The yoke joins the three rods of an air slide and carries the customer's tool. Datum: its back face and the piston rod's axis.

- Piston rod's end: a hexagon, 13 mm across flats, whose shoulder lies 2 mm inside the back. Ahead of it are a 10.46 mm pilot, 2.4 mm long, and an M10 x 1.25 thread to 9.1 mm. Thin nut, 17 mm across flats, 5 mm high, 10 N m.
- Guide rods, 14 mm, 29 mm to either side, ending 2 mm inside the back with flats 12 mm apart. Each has an M6 thread for an ISO 4762 M6 x 12 screw at 8 N m. Their bushes decide their exact line.
- Tool: four M5 on 30 x 20 mm about the axis, with 9 mm sleeves. Nothing proud of the front.
- Load: 77 N sideways, 50 mm ahead; blows of 1,150 N.
- Room: 83 mm wide, from 17 mm below the axis to 19 mm above.
- 5,000 a year.

Nut and screw heads must vanish into the plate, and that sets its 12 mm: a 2 mm seat, a 4.5 mm web and a 5.5 mm recess for the nut. Under the M6 heads 3.7 mm remains. A head clamps with about 6.7 kN on 44 mm², or 150 N/mm². Steel C45 takes that with plenty in hand; aluminium would save about 130 g but could settle under the screws.

The guide rods' seats are 0.2 mm larger all round than the rods' flatted ends. The bushes can line the rods up before the screws are tightened, while the flats still stop them turning. The hexagon's seat holds the nut's torque in the same way.

The nut's recess is 25 mm wide for a socket, which leaves 1 mm to the sleeve seats below the chamfers. These are cut to 9.02 mm, because zinc plating closes them slightly.

The plate is milled from bright flat bar in two set-ups, with all three rod seats in the first.

CAD program (CadQuery, mm):

```python
"""Yoke. The back lies on z = 0, the piston rod on the Z axis."""

from math import cos, radians
import cadquery as cq

AXIS_Z = 17
GUIDE_PITCH = 58
GUIDE_D = 14
ZINC_ROOM = 0.02
SMALL_LEAD_IN = 0.2
EDGE = 0.3
M5 = (5, 0.8, 4.2)
SLEEVE_D, SLEEVE_DEPTH = 9, 2.1  # H7 seats for 9 mm centring sleeves
YOKE_W, YOKE_H, YOKE_T = 81, 34, 12
YOKE_FLOOR = 1  # its lower edge over the bottom of its room, which lies AXIS_Z below the piston rod's axis
YOKE_CORNER, YOKE_EDGE = 1, 0.4
YOKE_MID = YOKE_FLOOR + YOKE_H / 2 - AXIS_Z
TOOL_PITCH = (30, 20)  # M5, with seats for centring sleeves
TOOL_SEAT_D = SLEEVE_D + ZINC_ROOM
TOOL_COUNTERSINK = 7
RECESS_D, RECESS_DEPTH, RECESS_CHAMFER = 25, 5.5, 0.5
SCREW_CBORE = 11
SCREW_CBORE_DEPTH, SCREW_HOLE = 6.3, 6.6
GUIDE_FLATS = 12
COLLAR_FLATS = 13
PILOT_D = 10.5
COLLAR_CORNERS = COLLAR_FLATS / cos(radians(30))
KEY_FLOAT = 0.2  # each way in a seat, so that the bushes line the guide rods up before their screws are tightened
KEY_SEAT_DEPTH, KEY_SEAT_R = 2, 3.5
GUIDE_SEAT = (GUIDE_D + 2 * KEY_FLOAT, GUIDE_FLATS + 2 * KEY_FLOAT)  # width, height
COLLAR_SEAT = (COLLAR_FLATS + 2 * KEY_FLOAT, round(COLLAR_CORNERS + 2 * KEY_FLOAT, 1))

yoke = (
    cq.Workplane("XY")
    .center(0, YOKE_MID)
    .rect(YOKE_W, YOKE_H)
    .extrude(YOKE_T)
    .edges("|Z")
    .chamfer(YOKE_CORNER)
    .faces("|Z")
    .edges()
    .chamfer(YOKE_EDGE)
)

# Tool face: nut recess, sunk guide rod screws, tool holes
tool_face = cq.Workplane("XY", origin=(0, 0, YOKE_T))
sleeve_floor = cq.Workplane("XY", origin=(0, 0, YOKE_T - SLEEVE_DEPTH))
yoke = (
    yoke.copyWorkplane(tool_face)
    .rarray(GUIDE_PITCH, 1, 2, 1)
    .cboreHole(SCREW_HOLE, SCREW_CBORE, SCREW_CBORE_DEPTH)
    .copyWorkplane(tool_face)
    .rarray(*TOOL_PITCH, 2, 2)
    .hole(TOOL_SEAT_D, SLEEVE_DEPTH)
    .faces(">Z")
    .edges("%CIRCLE")
    .chamfer(SMALL_LEAD_IN)
    .copyWorkplane(sleeve_floor)
    .rarray(*TOOL_PITCH, 2, 2)
    .cskHole(M5[0], TOOL_COUNTERSINK, 90)
    .copyWorkplane(tool_face)
    .hole(RECESS_D, RECESS_DEPTH)
    .faces(">Z")
    .edges(cq.selectors.RadiusNthSelector(-1))
    .chamfer(RECESS_CHAMFER)
)

# Back: the rod end's pilot hole, the threads' mouths and the three rods' seats
seats = (
    cq.Workplane("XY")
    .rect(*COLLAR_SEAT)
    .extrude(KEY_SEAT_DEPTH)
    .rarray(GUIDE_PITCH, 1, 2, 1)
    .rect(*GUIDE_SEAT)
    .extrude(KEY_SEAT_DEPTH)
    .edges("|Z")
    .fillet(KEY_SEAT_R)
)
mouths = cq.selectors.BoxSelector(
    (-YOKE_W / 2 + 1, -TOOL_PITCH[1] / 2 + 1, -1),
    (YOKE_W / 2 - 1, TOOL_PITCH[1] / 2 - 1, 1),
)
yoke = (
    yoke.faces("<Z")
    .edges(cq.selectors.RadiusNthSelector(0))
    .chamfer(SMALL_LEAD_IN)
    .cut(seats)
    .faces("<Z")
    .edges(mouths)
    .chamfer(EDGE)
    .copyWorkplane(cq.Workplane("YX", origin=(0, 0, KEY_SEAT_DEPTH)))
    .cskHole(PILOT_D, PILOT_D + 2 * EDGE, 90)
)

result = yoke
```
